Where the lead leaves a small servo's metal case, it needs protection from the edge and a hold against tugs. Heights are from the outer face of the wall, positive inward; mm.

- Wall 0.5 thick; opening 1.9×3.6, corners R0.8.
- Lead: three wires side by side, each 0.85 across at 0.9 pitch, lying along the opening's long side.
- Inside, a drop of hard resin, 1.3 wide, surrounds the lead from 1.15 up. A pull on the lead draws it down onto this part.
- The space inside is 5.5 wide. Outside, 2.7 is free before the part would stand below the servo.
- It goes in from outside by hand, with no adhesive. Dust must stay out.
- 5,000 a year.

Going in from outside and then holding by itself means something soft with a head at each end. I mould it in silicone, which lets the inner bead strip out of a plain two-plate mould parted at the flange.

The neck fills the 1.9 × 3.6 mm opening and is as long as the wall is thick. Inside, a bead stands out 0.3 mm all round and is 0.6 mm high. Its top edge has a 0.45 mm chamfer, so it squeezes through. Outside, a flange of 2.4 × 4.2 × 0.8 mm covers the opening's edge and uses less than a third of the free depth.

Each wire has its own round hole, 0.7 mm against a wire of 0.85 mm, so the silicone grips it all round and keeps dust out. A single slot of that width wouldn't: its straight sides can't follow round wires, and between each two wires a gap of about 0.1 mm² would stay open. At 0.9 mm pitch the holes leave webs of 0.2 mm, which fill those gaps. The wires are drawn through one at a time, before they are soldered.

A tug draws the resin onto the bead, which stops 0.05 mm short of it. But the resin is 1.3 mm wide, 0.6 mm less than the opening in the metal. If it is shorter than the opening too, only soft silicone holds it, and a hard tug can force the resin or the whole grommet out. So I ask the resin's designer for a drop 4.6 mm long, lying along the opening's long side. It then reaches 0.5 mm over the metal at either end and traps the bead, with 0.45 mm to spare at each end in the 5.5 mm space. Sideways there is no room for this, as the potentiometer's pins stand 1.05 mm from the lead's middle, only 0.1 mm beyond the opening's edge. The model below doesn't include the resin.

The part in build123d (millimetres):

```python
"""Grommet. Its flange lies under z = 0, against the bottom cover."""

from build123d import *

STEP = 2.7
ROOM_FLOOR = 3.2
PAD_PITCH = 0.9
FLANGE_L, FLANGE_W, FLANGE_H, FLANGE_R, FLANGE_EDGE = 2.4, 4.2, 0.8, 0.5, 0.2
OPENING_L, OPENING_W, OPENING_R = 1.9, 3.6, 0.8
BEAD, BEAD_H = 0.3, 0.6
GRIP_D = 0.7  # each hole squeezes its wire


def level(z):
    return Plane.XY.offset(z)


with BuildPart() as grommet:
    with BuildSketch():
        RectangleRounded(FLANGE_L, FLANGE_W, FLANGE_R)
    extrude(amount=-FLANGE_H)
    fillet(grommet.edges().group_by(Axis.Z)[0], FLANGE_EDGE)
    with BuildSketch():
        RectangleRounded(OPENING_L, OPENING_W, OPENING_R)
    extrude(amount=ROOM_FLOOR - STEP)
    # Bead that snaps in behind the wall
    with BuildSketch(level(ROOM_FLOOR - STEP)):
        RectangleRounded(OPENING_L + 2 * BEAD, OPENING_W + 2 * BEAD, OPENING_R + BEAD)
    extrude(amount=BEAD_H)
    chamfer(grommet.edges().group_by(Axis.Z)[-1], 1.5 * BEAD)
    with BuildSketch():
        with Locations(*[(0, k * PAD_PITCH) for k in (-1, 0, 1)]):
            Circle(GRIP_D / 2)
    extrude(amount=FLANGE_W, both=True, mode=Mode.SUBTRACT)

result = grommet.part
```
